The pilot's camera needs a housing at the nose of a racing quadcopter. It must shield the lens and let the view be set by hand from 45 to 50 degrees upward.

Origin: body centre at deck level, nose toward -y.

- Two knurled posts, 5.2 to 5.3 mm over the crests, stand at (±15, -34). A roof closes the 25 mm above the deck after the housing has been slid on from above. Between x = ±11 the deck ends at y = -30.5, so the camera may dip below its face there.
- The camera body is 14 mm square and reaches 6.4 mm behind its two M2 side threads. Its 13.4 mm lens ends 12.6 mm in front of them. The wires leave at the back.
- Propellers pass on both sides: stay within x = ±22 near the posts and ±14 forward of y = -45.
- Keep clear of a receiver behind y = -28.

It hits gates and grass. 300 a year, no moulds.

Posts and plates can hold the housing without screws. It is 25 mm high, so deck and roof trap it, and four collars grip the posts. PA12 doesn't stretch, so each 5.2 mm bore has a 0.8 mm slit and a lead-in. Powder printing suits the undercut shape, and standing upright keeps the bores round.

The camera pivots on its side screws, 4 mm in front of the posts' axes, so a straight key passes them. It is clamped between two raised pads 14 mm apart; elsewhere the pocket is 14.4 wide and lets it turn.

The front face is tilted 45 degrees and stands 13.6 mm from the pivot, 1 mm beyond the lens at 45 degrees and 0.5 mm at 50, so the face meets a flat obstacle first. The face runs all round the window, at least 1.8 mm wide at the sides (8.8 - 7) and 2.2 mm below (9.2 - 7), so a straight gate tube lies across it and stays off the lens too. A twig's tip or a tube's end can still reach in and touch the lens. Its window is 14 wide and 15.5 high, offset upward, which allows 44 to 52 degrees.

The nose is 19.6 mm wide with rounded edges. The back is open below a lintel for the wires.

CAD program (FreeCAD, mm):

```python
"""Camera pod. Built where it stands in the craft: z = 0 is the ground, 15 mm below the deck's upper face."""

import math
import FreeCAD as App
import Part
from FreeCAD import Vector

ARM_T = 5
PLATE_T = 2
Z_BOTTOM = 6
Z_ARM = Z_BOTTOM + PLATE_T
Z_MIDDLE = Z_ARM + ARM_T
Z_DECK = Z_MIDDLE + PLATE_T
POST_X, POST_Y = 15, 34
POST_H = 25
Z_TOP = Z_DECK + POST_H
CAMERA_TILT = 45
PIVOT_Y, PIVOT_Z = -38, 24  # a straight key passes in front of the standoffs
CAMERA_W = 14
CAMERA_FRONT = 2.6
POD_W, POD_FACE, POD_CHIN, POD_ROUND = 19.6, 13.6, 11, 1
CHIN_W, CHIN_RISE, CHIN_R, JAW_R, BROW_R, FLANK_R = 13.6, 4.5, 1.8, 3, 6, 5
GAP_LOW_R, GAP_HIGH_R = 1.8, 2.4  # blends between the nose and its collars
WINDOW_W, WINDOW_RISE = 14, 1.5
POCKET_LOW, POCKET_HIGH = 8.2, 9  # room for the camera to tilt
LINTEL_Z = 30  # the back is open up to here for the camera's wires
CHEEK_D, CHEEK_H = 4.4, 0.2  # the camera is clamped on a pad round each screw and clears the rest
COLLAR_D, COLLAR_H, COLLAR_BORE = 8.6, 5, 5.2
COLLAR_LEAD, SLIT, SLIT_ANGLE = 0.5, 0.8, 35  # each collar is slit at its outer side, turned toward the back, and springs over the knurl's crests of 5.2 to 5.3
M2_HOLE = 2.4
XY_PLANE = App.Placement()
XZ_PLANE = App.Placement(Vector(0, 0, 0), App.Rotation(Vector(1, 0, 0), 90))
YZ_PLANE = App.Placement(Vector(0, 0, 0), App.Rotation(Vector(0, 1, 0), Vector(0, 0, 1), Vector(1, 0, 0)))
CAMERA_PLANE = App.Placement(Vector(0, PIVOT_Y, PIVOT_Z), App.Rotation(Vector(1, 0, 0), 90 - CAMERA_TILT))


def outline(corners):
    """A face through corners (x, y, radius)."""
    points = [Vector(x, y, 0) for x, y, _ in corners]
    bends = []
    for i, (x, y, radius) in enumerate(corners):
        p = points[i]
        if not radius:
            bends.append((p,))
            continue
        u = (points[i - 1] - p).normalize()
        v = (points[(i + 1) % len(points)] - p).normalize()
        half = u.getAngle(v) / 2
        reach = radius / math.tan(half)
        middle = p + (u + v).normalize() * (radius / math.sin(half) - radius)
        bends.append((p + u * reach, middle, p + v * reach))
    edges = []
    for i, bend in enumerate(bends):
        if len(bend) == 3:
            edges.append(Part.Arc(*bend).toShape())
        edges.append(Part.LineSegment(bend[-1], bends[(i + 1) % len(bends)][0]).toShape())
    return Part.Face(Part.Wire(edges))


def both_sides(half):
    """Corners of the +x half, front to rear, and their mirror images."""
    return half + [(-x, y, r) for x, y, r in reversed(half) if x]


def prism(face, plane, start, end):
    """A face drawn in XY, extruded from start to end along the normal of plane."""
    solid = face.translated(Vector(0, 0, start)).extrude(Vector(0, 0, end - start))
    return solid.transformed(plane.toMatrix())


def sharp_edges(part):
    """Those at which two faces meet at an angle."""
    faces = [(face, face.Edges) for face in part.Faces]

    def sharp(edge):
        point = edge.valueAt(edge.getParameterByLength(edge.Length / 2))
        normals = [face.normalAt(*face.Surface.parameter(point))
                   for face, edges in faces if any(edge.isSame(e) for e in edges)]
        return normals[0].dot(normals[-1]) < 0.99

    return [edge for edge in part.Edges if sharp(edge)]


def collar_room(sx, height):
    """Bore, lead-in and slit of a collar that stands on z = 0; sx is its side of the craft."""
    bore = Part.makeCylinder(COLLAR_BORE / 2, height)
    lead = Part.makeCone(COLLAR_BORE / 2 + COLLAR_LEAD, COLLAR_BORE / 2, COLLAR_LEAD)
    slit = Part.makeBox(COLLAR_D, SLIT, height, Vector(0, -SLIT / 2, 0))
    slit.rotate(Vector(0, 0, 0), Vector(0, 0, 1), 90 - sx * (90 - SLIT_ANGLE))
    return bore.multiFuse([lead, slit]).removeSplitter()


side, back, deep = POD_W / 2, -POST_Y + COLLAR_D / 2, POST_H + POD_FACE
front, out = -POST_Y - COLLAR_D / 2, POST_X + COLLAR_D / 2
chin, slope = CAMERA_PLANE.multVec(Vector(0, -POD_CHIN, POD_FACE)), math.tan(math.radians(CAMERA_TILT))

plan = outline(both_sides([(side, chin.y - 1, 0), (side, front, FLANK_R), (out, front, 4.2), (out, back, 4.2)]))
pod = prism(plan, XY_PLANE, Z_DECK, Z_TOP)

profile = outline([
    (0, Z_TOP, 0),
    (chin.y + (Z_TOP - chin.z) * slope, Z_TOP, BROW_R),
    (chin.y, chin.z, CHIN_R),
    (chin.y + (chin.z - Z_DECK) / slope, Z_DECK, BROW_R),
    (0, Z_DECK, 0),
])
pod = pod.common(prism(profile, YZ_PLANE, -POD_W - 1, POD_W + 1))

jaw = CHIN_RISE - POD_CHIN
face = outline(both_sides([
    (CHIN_W / 2 - 1, -POD_CHIN - 1, 0),
    (CHIN_W / 2 + CHIN_RISE, jaw, JAW_R),
    (2 * POD_W, jaw, 0),
    (2 * POD_W, 2 * POD_W, 0),
]))
pod = pod.common(prism(face, CAMERA_PLANE, -deep, deep))
pod = pod.makeFillet(POD_ROUND, sharp_edges(pod))

low, high = Z_DECK + COLLAR_H, Z_TOP - COLLAR_H
gaps = []
for sx in (-1, 1):
    gap = outline([(sx * side, low, GAP_LOW_R), (sx * 2 * POD_W, low, 0), (sx * 2 * POD_W, high, 0), (sx * side, high, GAP_HIGH_R)][::sx])
    gaps.append(prism(gap, XZ_PLANE, 0, -chin.y))
pod = pod.cut(gaps)

for sx in (-1, 1):
    room = collar_room(sx, COLLAR_H + 1)
    for z in (Z_DECK, Z_TOP - COLLAR_H):
        pod = pod.cut(room.translated(Vector(sx * POST_X, -POST_Y, z)))

r = WINDOW_W / 2
window = Part.Face(Part.Wire([
    Part.LineSegment(Vector(r, 0, 0), Vector(r, WINDOW_RISE, 0)).toShape(),
    Part.Arc(Vector(r, WINDOW_RISE, 0), Vector(0, WINDOW_RISE + r, 0), Vector(-r, WINDOW_RISE, 0)).toShape(),
    Part.LineSegment(Vector(-r, WINDOW_RISE, 0), Vector(-r, 0, 0)).toShape(),
    Part.Arc(Vector(-r, 0, 0), Vector(0, -r, 0), Vector(r, 0, 0)).toShape(),
]))
pod = pod.cut(prism(window, CAMERA_PLANE, 0, POD_FACE + 1))

pocket_w = CAMERA_W + 2 * CHEEK_H
pocket = Part.makeBox(pocket_w, POCKET_LOW + POCKET_HIGH, deep, Vector(-pocket_w / 2, -POCKET_LOW, CAMERA_FRONT + 1.5 - deep))
pod = pod.cut(pocket.transformed(CAMERA_PLANE.toMatrix()))
pod = pod.cut(Part.makeBox(pocket_w, COLLAR_D / 2, COLLAR_H, Vector(-pocket_w / 2, back - COLLAR_D / 4, LINTEL_Z - COLLAR_H)))

for sx in (-1, 1):
    pod = pod.fuse(Part.makeCone(CHEEK_D / 2, CHEEK_D / 2 + 4 * CHEEK_H, CHEEK_H, Vector(sx * CAMERA_W / 2, PIVOT_Y, PIVOT_Z), Vector(sx, 0, 0)))
pod = pod.cut(Part.makeCylinder(M2_HOLE / 2, POD_W + 1, Vector(-(POD_W + 1) / 2, PIVOT_Y, PIVOT_Z), Vector(1, 0, 0)))

result = pod.removeSplitter()
Part.show(result)
```
